Brush arms on a roof-washing robot swing on fixed pins, one at each arm. The bearing between arm and pin is to be designed.

Interfaces, measured from the chassis wall inwards:
- Stainless steel pin 9.95 mm in diameter, with a 16 mm head that begins at 37.7 mm.
- Arm: aluminium box tube 30 mm wide and 20 mm high, wall 1.5 mm, from 7 to 37 mm. A 14 mm hole is reamed through both its side walls.

Duty:
- Swings between -2.4° and 12°, slowly but constantly.
- 180 N across the pin at worst.
- Dirty water, no greasing.
- The arm must keep its place between wall and head without binding.

Quantity: 160 a year.

No grease and dirty water call for a plain plastic bearing. Acetal takes up little water and runs dry on steel, and it turns cleanly from rod at this volume.

One piece does two jobs. The body, 14.08 mm across, presses into the 14 mm holes and reaches through both tube walls. A 20 mm flange, 6.8 mm thick, fills the gap to the chassis wall and keeps the arm in place sideways. The whole is 37.1 mm long, against 37.7 mm between wall and pin head, so 0.6 mm of end play remains.

The 10.1 mm bore leaves 0.15 mm on the pin before pressing. Over its length the pin presses with 180 / (10 x 37) = 0.5 MPa. At the thin tube walls it is 180 / (14 x 3) = 4.3 MPa, still low for acetal.

CAD program (FreeCAD, mm):

```python
"""Pivot bush. Z runs inwards from the flange's outer face, which lies 0.2 mm off the chassis wall."""

import FreeCAD as App
import Part
from FreeCAD import Vector

LEAD = 0.3
BODY_X = 197
ARM_X = 175
ARM_W = 30
PIN_D = 10
BUSH_D = 14


def contour(z, steps, inside=False, lead=LEAD):
    """Radii and heights of a stepped shaft or bore, (diameter, length) a step, with lead-in chamfers."""
    way, points = -1 if inside else 1, []
    for k, (d, length) in enumerate(steps):
        opens, closes = (not 0 <= n < len(steps) or way * (d - steps[n][0]) > 0 for n in (k - 1, k + 1))
        points += [(d / 2 - way * lead, z), (d / 2, z + lead)] if opens else [(d / 2, z)]
        z += length
        points += [(d / 2, z - lead), (d / 2 - way * lead, z)] if closes else [(d / 2, z)]
    return points


def half_section(outside, bore):
    points = [Vector(r, 0, z) for r, z in [*outside, *reversed(bore)]]
    return Part.Face(Part.makePolygon(points + points[:1]))


BUSH_FLANGE = BODY_X - ARM_X - ARM_W / 2 - 0.2
PIVOT_BUSH = contour(0, [(20, BUSH_FLANGE), (BUSH_D + 0.08, ARM_W + 0.3)])
PIVOT_BUSH_BORE = contour(0, [(PIN_D + 0.1, BUSH_FLANGE + ARM_W + 0.3)], inside=True)


def make_pivot_bush():
    return half_section(PIVOT_BUSH, PIVOT_BUSH_BORE).revolve(Vector(0, 0, 0), Vector(0, 0, 1), 360)


result = make_pivot_bush()
Part.show(result)
```
